A cargo drone's centre ring has a lighter rail below each end, and the two must bend together. This part ties them at mid-span.

- Datum: the axis of the upper ring tube, 65 mm in diameter.
- The lower rail is a 25 × 2 mm tube, parallel to it, with its axis 167.8 mm away.
- The part stands square to both and is joined permanently to each. Brackets are cut later to suit its sides.
- One arm at full thrust beside an idle one racks this frame. The ring tube takes most of that; no separate share is set for this part, and the finished frame is proof-loaded.
- Outdoor use, 120 a year.

With no load figure of its own, the post follows the rail: 25 × 2 mm tube in 6061-T6, the same stock and an even match of walls at the weld. It is sawn and notched at both ends.

The upper notch has a 32.5 mm radius and wraps the ring tube. The lower one has a 12.5 mm radius. Since post and rail are equally thick, a full notch there would run out into two feather-edged horns that burn away under the torch. I cut them off 5 mm short of the rail's axis.

Both ends are closed by welding, so a 3 mm vent is drilled halfway between the two axes. Left open outdoors, it would let in rain that the closed lower half can't drain: up to 25 ml, which may freeze and split the tube. So the hole is filled with neutral-cure silicone, which doesn't attack aluminium, once the frame is welded, coated and dry inside.

CAD program (CadQuery, mm):

```python
"""Post. Origin on the ring tube's axis; +x runs down to the rail, z lies along both tubes."""

from math import asin, atan2, cos, degrees, radians, sin
import cadquery as cq

RING_X, RING_Y, RING_Z = 250, 395, 790  # corner of the centre ring
MOTOR_XY = 990
ARM_ANGLE = degrees(atan2(MOTOR_XY - RING_Y, MOTOR_XY - RING_X))
TUBE_D = 65
TUBE_R = TUBE_D / 2
LEG_LEAN = 16.5
RAIL_D, RAIL_Z = 25, 625
RAIL_WALL = 2
POST_TRIM = 5  # the horns of the notch end this far from the rail's axis

END_SPLAY = degrees(asin(sin(radians(LEG_LEAN)) * cos(radians(ARM_ANGLE))))
RAIL_ON_LEG = (RING_Z - RAIL_Z) / cos(radians(LEG_LEAN))
END_DROP = RAIL_ON_LEG * cos(radians(END_SPLAY))


def tube(d, wall, start, end, plane="YZ"):
    return (
        cq.Workplane(plane)
        .workplane(offset=start)
        .circle(d / 2)
        .circle(d / 2 - wall)
        .extrude(end - start)
    )


ring_notch = cq.Workplane("XY").circle(TUBE_R).extrude(RAIL_D, both=True)
rail_notch = (
    cq.Workplane("XY", origin=(END_DROP, 0, 0))
    .circle(RAIL_D / 2)
    .extrude(RAIL_D, both=True)
)
# weld vent, filled with sealant after coating
vent = (
    cq.Workplane("XZ", origin=(END_DROP / 2, RAIL_D / 2, 0))
    .circle(3 / 2)
    .extrude(RAIL_D / 2)
)

result = (
    tube(RAIL_D, RAIL_WALL, TUBE_R - 5, END_DROP - POST_TRIM)
    .cut(ring_notch)
    .cut(rail_notch)
    .cut(vent)
)
```
